Join a tipping bed to its chassis, on a toy that children pull about in the sand. The joint goes in from one side, by hand, after the bed is in place. Nobody can reach its far end, and it must not work loose or need a tool.

Everything lies on one cross axis; y is measured from the trailer's centre. Two chassis beams span y 24 to 32 on each side. Two bed eyes lie outside them, from y 32.2 to 36.6. All four bores are 7.5 mm, and the bed turns 47.5 degrees. Between the beams there is free room, 48 mm wide. Outside the eyes, keep within y ±42.

The worst case is a child pulling on the raised bed, which puts about 70 N across the joint, half on each side. Quantity: 60,000 a year.

Access from one side only suggests a pin that locks itself. Moulded in ABS, it can carry its own catch, so no clip or riveting is needed.

The shank is 7.2 mm thick and passes through all four bores. A 9 mm head stops it outside the near eye. Just inside the near beam, two barbed tongues spring out 0.75 mm past the bore's edge. They are about 14 mm long and rooted toward the pin's tip, so they fold in on the way through, and a pull on the head only presses their square ends against the beam.

The slits lie clear of both eyes, where the bed's load enters. There the shank is cored from two sides to avoid sink marks, and still has about 28 mm² of section. Half of 70 N gives 35 / 28 = 1.3 MPa in shear. Parting the mould lengthwise puts slits and coring along the pull, without slides.

The part in OpenSCAD (millimetres):

```openscad
// Hinge pin. Along -z from its head: z 0, under the head, lies at the trailer's y -37, and -z runs toward +y. Unsplit in both eyes; two tongues snap out behind the near beam.

$fn = 96;

DRAFT = 0.6;
TROUGH_Y = 24;
PIN_D = 7.2;
PIN_HEAD = 9;
PIN_Y = 37;
// two barbed tongues between the beams
PIN_SPINE = 2.2;
PIN_SLIT = 1.15;
PIN_TONGUE = 14;
PIN_BARB_W = 3;
PIN_LEDGE = TROUGH_Y - PIN_Y + 0.05;

r = PIN_D / 2;
end = -2 * PIN_Y - 0.8;
ledge = PIN_LEDGE;
eps = 0.01;

// stands a drawing in y and z, its height along x
module yz() {
    rotate([90, 0, 90]) children();
}

// slot between the centres a and b, radius at height 0, wider toward h; lap extends it below 0
module drafted_slot(a, b, radius, h, lap = 0) {
    hull()
        for (p = [a, b])
            translate([p[0], p[1], -lap])
                cylinder(
                    h = h + lap,
                    r1 = radius - lap * tan(DRAFT),
                    r2 = radius + h * tan(DRAFT)
                );
}

module pin() {
    rotate_extrude()
        polygon([
            [0, end], [r - 0.8, end], [r, end + 0.8], [r, 0],
            [PIN_HEAD / 2, 0], [PIN_HEAD / 2, 1.2], [3.8, 2], [0, 2]
        ]);
}

module barb() {
    yz()
        linear_extrude(height = PIN_BARB_W, center = true)
            polygon([
                [r - 0.6, ledge], [PIN_HEAD / 2, ledge],
                [PIN_HEAD / 2, ledge - 0.8], [r - 0.6, ledge - 4.5]
            ]);
}

// a slit beside the spine, open to the outside above the ledge
module slit() {
    mid = (PIN_SPINE + PIN_SLIT) / 2;
    half = PIN_SLIT / 2;
    top = ledge + PIN_SLIT;
    bottom = ledge - PIN_TONGUE;
    bend = [mid, top - half];

    for (side = [0, 1])
        mirror([side, 0, 0])
            yz() {
                drafted_slot([mid, bottom + half], bend, half, r + 1, eps);
                drafted_slot(bend, [mid + r, top - half], half, r + 1, eps);
            }
}

module core(z0, z1, width = 2.4) {
    translate([0.9, 0, 0])
        yz()
            drafted_slot([0, z0 - width / 2], [0, z1 + width / 2], width / 2, r);
}

difference() {
    union() {
        pin();
        for (side = [0, 1])
            mirror([0, side, 0]) barb();
    }

    for (side = [0, 1])
        mirror([0, side, 0]) slit();

    // cored from both sides
    for (z = [[-0.5, ledge + 3], [ledge - PIN_TONGUE - 2, end + 2.2]])
        for (side = [0, 1])
            mirror([side, 0, 0]) core(z[0], z[1]);
}
```
